Pairs of road wheels run inside a rubber track, one wheel on each side of the frame, and this axle carries one pair. From the track's middle plane, the frame's welded tube spans 2 mm inboard to 38 mm outboard; the foremost axle passes instead through two 5 mm plates, just outside those faces. Each wheel has two bearings of 20 mm bore, with inner rings 27 mm outside; they sit 57 to 69 and 86 to 98 mm from the middle plane on either side, with a spacer between them. On a rock one wheel alone may take 2,850 N, centred 77.5 mm from the middle plane. The wheels must come off from outside, for a new belt or bearing, in a place full of mud. With eight in each vehicle, 320 are made a year.

The worst section is where the axle leaves the tube on the inboard side: 2,850 N × 75.5 mm = 215 N m. A plain 20 mm bar would see about 275 MPa there, next to a weld. With a 25 mm middle it is 140 MPa, so I turn the axle down to 19.98 mm only for the bearings, where 58 N m is left and the stress is 75 MPa. S355 has the strength and still welds without preheating.

The shoulders stand 57 mm from the middle and stop the first inner ring. Each end is at 97.5 mm, 0.5 mm inside the outer bearing's face, so a washer clamps rings and spacer instead of landing on the axle. An M8 thread, 22 mm deep, in each end takes the bolt and stops well short of the shoulder. The axle is the same from both ends, so it can't be welded in the wrong way round.

The part in FreeCAD (millimetres):

```python
"""Wheel axle."""

import FreeCAD as App
import Part
from FreeCAD import Vector

SIDES = (1, -1)  # the axle's two ends, at +z and -z
PITCH = {3: 0.5, 4: 0.7, 5: 0.8, 6: 1, 8: 1.25, 10: 1.5, 12: 1.75, 16: 2}
WHEEL_W = 45
WHEEL_GAUGE = 55
WHEEL_SINK = 2
AXLE_D, AXLE_SEAT_D = 25, 19.98
AXLE_SHOULDER = WHEEL_GAUGE + WHEEL_SINK
AXLE_END = WHEEL_GAUGE + WHEEL_W - WHEEL_SINK - 0.5


def half_section(points):
    """The half section of a round piece, from (radius, z) points."""
    corners = [Vector(r, 0, z) for r, z in points]
    return Part.Face(Part.makePolygon(corners + corners[:1]))


def axle_end():
    """(radius, z) of one half of a welded axle, from its middle outward."""
    seat = AXLE_SEAT_D / 2
    return [(AXLE_D / 2, AXLE_SHOULDER - 0.5), (AXLE_D / 2 - 0.5, AXLE_SHOULDER), (seat, AXLE_SHOULDER), (seat, AXLE_END - 1), (seat - 1, AXLE_END)]


def both_ends(end):
    return [(0, -end[-1][1]), *((r, -z) for r, z in reversed(end)), *end, (0, end[-1][1])]


def tapped_end(d, depth, z, way):
    """A tapped hole in the end of a shaft at z, which runs in along way: the thread, then the rest of its drill."""
    core, drilled = (d - PITCH[d]) / 2, depth + 4 * PITCH[d]
    return half_section([(r, z + way * t) for r, t in ((0, 0), (d / 2, 0), (d / 2, depth), (core, depth), (core, drilled), (0, drilled + 0.36 * core))])


AXLE_TAP = 22

part = half_section(both_ends(axle_end())).revolve(Vector(0, 0, 0), Vector(0, 0, 1), 360)
for way in SIDES:
    hole = tapped_end(8, AXLE_TAP, way * AXLE_END, -way).revolve(Vector(0, 0, 0), Vector(0, 0, 1), 360)
    part = part.cut(hole)

result = part
Part.show(result)
```
